This is the right-hand wall of a roasting chamber, between the birds and the gas fittings. Heights are from the floor, depths from the cabinet's front.

- Deck at 247, roof sheet at 1,929, back at 479. Roof lips 60 deep, front and rear, at 1,877.
- Eight spits at 440 and every 180 above, 170 deep. Their grips, up to 31 across, pass the wall and leave forward.
- Spit support: M5 at each spit's height, 208 deep.
- Eight burners slide in from outside: section 299 to 368.5 deep, 52 above and below the spit's height. Each is held by 4.2 tapping screws, 341 deep and 61 above and below.
- Thermocouples: M6, 292 deep, at spit height.
- Gas pipe: M5, 431 and 449 deep, at 268 and 1,762.
- Lamp header: underside at 1,859, M5 at 1,872, 79 and 143 deep.
- Fat guide inside, top at 333, 45 to 297 deep.

The wall reaches 250 °C and carries 50 N a spit. Make 150 a year; our brake bends 1,250 mm.

At 250 °C, with fat on one side, this wants stainless: 1.52 mm 304, laser-cut so that every opening is placed in one setting.

It is nearly 1,700 mm tall, too long for an upright fold on our brake. The only bend is a 20 mm flange across the head, which welds under the roof. The head is cut back to stand between the roof's lips.

The front edge is set back to 195 mm from 333 mm up to the lamp header. That leaves 25 mm from the spit's axis, enough for the 31 mm collar, and a spit comes straight out forward. Below 333 mm the wall runs on to 30 mm from the front, to back the fat guide.

Each burner window is 72.5 x 107 mm, about 1.5 mm clear all round, and 73 mm of metal remains between windows. The burner's screws bite in 3.2 mm pilot holes in those webs. The other fixings pass through clearance holes.

The model, in FreeCAD:

```python
"""Gas wall."""

import math

import FreeCAD as App
import Part
from FreeCAD import Vector

THIN = 0.91
LIGHT = 1.21
SHEET = 1.52
PILOT = 3.2
CLEAR_M5 = 5.5
DEPTH = 480
HEIGHT = 1930
SKIRT = 53
DECK_Z = 247
EAVE_Z = HEIGHT - SKIRT
CEILING = HEIGHT - LIGHT
REAR = DEPTH - THIN
GAS_WALL_Y, WALL_FOOT_Y, WALL_FLANGE = 195, 30, 20
PITCH = 180
LEVELS = [440 + PITCH * i for i in range(8)]
SUPPORT_SCREW_Y = 208
TILE_Y = 300
TILE_T = 13
PACKING = 2
BOX_Y = TILE_Y + TILE_T + PACKING
BOX_D = 50
BOX_FLANGE = 52
WINDOW_Y, WINDOW_H = (TILE_Y - 2.5, BOX_Y + BOX_D + 5), 2 * BOX_FLANGE + 3  # the burner slides through it
END_SCREW_Z = 61
VENTURI_Y = 341
PROBE_Y = TILE_Y - 8  # the thermocouple's tip lies in the flame at the low rate too
MANIFOLD_Y = 440
MANIFOLD_Z = (290, 1740)
CAP_SCREW = 22
CAP_SPAN = 18
CAP_SCREWS = [(MANIFOLD_Y + s * CAP_SPAN / 2, z) for z in (MANIFOLD_Z[0] - CAP_SCREW, MANIFOLD_Z[1] + CAP_SCREW) for s in (-1, 1)]
GUIDE_Z = 333
HEADER_Y = (62, 160)
HEADER_Z = 1859
LAMP_Y = sum(HEADER_Y) / 2
HEADER_BOLTS = [(LAMP_Y + s * 32, HEADER_Z + 13) for s in (-1, 1)]


def panel(u0, u1, v0, v1, depth=SHEET):
    return Part.makeBox(depth, u1 - u0, v1 - v0, Vector(0, u0, v0))


def discs(d, points):
    return [Part.makeCylinder(d / 2, SHEET, Vector(0, y, z), Vector(1, 0, 0)) for y, z in points]


def chamber_wall():
    """A wall with its inner face on x = 0 and its metal toward +x. Its head stands between the roof's lips and ends in a flange."""
    bend_x, bend_z = 2 * SHEET, CEILING - 2 * SHEET

    def point(x, z):
        return Vector(x, SHEET, z)

    def bend(radius):
        k = radius * math.sqrt(0.5)
        return Part.Arc(
            point(bend_x - radius, bend_z),
            point(bend_x - k, bend_z + k),
            point(bend_x, bend_z + radius),
        ).toShape()

    profile = Part.Wire([
        Part.makeLine(point(WALL_FLANGE, CEILING), point(bend_x, CEILING)),
        bend(2 * SHEET),
        Part.makeLine(point(0, bend_z), point(0, DECK_Z)),
        Part.makeLine(point(0, DECK_Z), point(SHEET, DECK_Z)),
        Part.makeLine(point(SHEET, DECK_Z), point(SHEET, bend_z)),
        bend(SHEET),
        Part.makeLine(point(bend_x, CEILING - SHEET), point(WALL_FLANGE, CEILING - SHEET)),
        Part.makeLine(point(WALL_FLANGE, CEILING - SHEET), point(WALL_FLANGE, CEILING)),
    ])
    wall = Part.Face(profile).extrude(Vector(0, REAR - SHEET, 0))
    wall = wall.cut(panel(0, HEADER_Y[0], EAVE_Z, HEIGHT, WALL_FLANGE))
    wall = wall.cut(panel(DEPTH - HEADER_Y[0], DEPTH, EAVE_Z, HEIGHT, WALL_FLANGE))
    return wall.cut(discs(CLEAR_M5, HEADER_BOLTS))


windows = [panel(WINDOW_Y[0], WINDOW_Y[1], z - WINDOW_H / 2, z + WINDOW_H / 2) for z in LEVELS]

result = chamber_wall()
result = result.cut(panel(0, GAS_WALL_Y, GUIDE_Z, HEADER_Z))  # open at the front for the grips
result = result.cut(panel(0, WALL_FOOT_Y, DECK_Z, GUIDE_Z))
result = result.cut(panel(0, HEADER_Y[0], HEADER_Z, EAVE_Z))
result = result.cut(discs(CLEAR_M5, CAP_SCREWS))
result = result.cut(windows)
result = result.cut(discs(PILOT, [(VENTURI_Y, z + s * END_SCREW_Z) for z in LEVELS for s in (-1, 1)]))
result = result.cut(discs(6.4, [(PROBE_Y, z) for z in LEVELS]))
result = result.cut(discs(CLEAR_M5, [(SUPPORT_SCREW_Y, z) for z in LEVELS]))
result = result.removeSplitter()
Part.show(result)
```
